Background: the load deck of a delivery robot is also the lid over its electronics. Design its plate. Origin at the body's centre, front at −y.

- Body outline: 470 × 704 mm, corner radius 40; the plate rests on its top rim and must not stand out past it.
- Four M5 screws go into the rim at x ±210, y ±312.
- Three stiffening ribs, 340 × 40 mm, are welded beneath at y −140, 5 and 150. They rest on two fixed rails at x ±113. Fixed supports carry the plate from y −340 to −240 and from 280 to 320.
- A mast stays in place when the lid comes off. Its foot is 208 mm wide and reaches from the front to y −256, with corners of radius 8.
- Load: 100 kg, at worst on 250 × 400 mm.
- A rubber mat of 3 mm is glued on top. It is open round the screws' heads, which stand 2.75 mm high, so they lie below the load.
- One person lifts the lid by hand, without handles above the deck.
- 500 a year.

The longest stretch without support is 110 mm, between the last rib and the rear support. Under 981 N on 250 × 400 mm, a plate of 2 mm bends there to about 22 MPa, so 2 mm of S235 is ample.

The plate is 462 × 696 mm. It laps over the rim and stays 4 mm inside the body's edge all round, so no narrow gap has to be held between lid and shell. Its corners follow at radius 36.

A notch open to the front, 214 mm wide and ending at y −253, clears the mast's foot by 3 mm. The lid goes up and then backward, past the mast. Two finger holes of 20 mm near the rear corners, which go through the mat as well, leave the deck flat. They lie about 250 mm behind the lid's centre of mass, so they serve only to raise its rear edge; the hands then take the lid by its sides.

Everything is cut in one pass on the laser. All edges are then deburred on both faces, because bare hands lift the lid by its finger holes and its sides; after that the ribs are welded on and the lid is powder coated.

CAD program (CadQuery, mm):

```python
"""Deck plate. The lid: with its four screws out it lifts off, rear edge first, and the electronics lie open."""

import cadquery as cq

LENGTH = 704
WIDTH = 470
CORNER = 40
DECK_T = 2
DECK_MARGIN = 4
DECK_SCREW = (210, 312)
FINGER_HOLE, FINGER_AT = 20, (172, 266)
FLANGE = (208, 82, 6)
FLANGE_R = 8
FLANGE_Y = -297
NOTCH_GAP = 3  # the lid and its mat reach round the mast, and come off without it
NOTCH_W, NOTCH_Y = FLANGE[0] + 2 * NOTCH_GAP, FLANGE_Y + FLANGE[1] / 2 + NOTCH_GAP
CLEAR = {3: 3.4, 4: 4.5, 5: 5.5, 6: 6.6, 8: 8.5}
SIDES = (1, -1)  # left, right


def corners(size):
    return [(sx * size[0] / 2, sy * size[1] / 2) for sx in SIDES for sy in SIDES]


DECK_SCREWS = corners((2 * DECK_SCREW[0], 2 * DECK_SCREW[1]))
FINGER_HOLES = [(s * FINGER_AT[0], FINGER_AT[1]) for s in SIDES]


def notch(width, back):
    """The deck's room for the mast: open to the front, with round corners at y = back."""
    return (
        cq.Workplane("XY")
        .box(width, LENGTH / 2, DECK_T, centered=(True, True, False))
        .edges("|Z")
        .fillet(FLANGE_R)
        .translate((0, back - LENGTH / 4, 0))
    )


deck = (
    cq.Workplane("XY")
    .box(WIDTH - 2 * DECK_MARGIN, LENGTH - 2 * DECK_MARGIN, DECK_T, centered=(True, True, False))
    .edges("|Z")
    .fillet(CORNER - DECK_MARGIN)
    .faces(">Z")
    .workplane(origin=(0, 0, 0))
    .pushPoints(DECK_SCREWS)
    .hole(CLEAR[5])
    .pushPoints(FINGER_HOLES)
    .hole(FINGER_HOLE)
    .cut(notch(NOTCH_W, NOTCH_Y))
)

result = deck
```
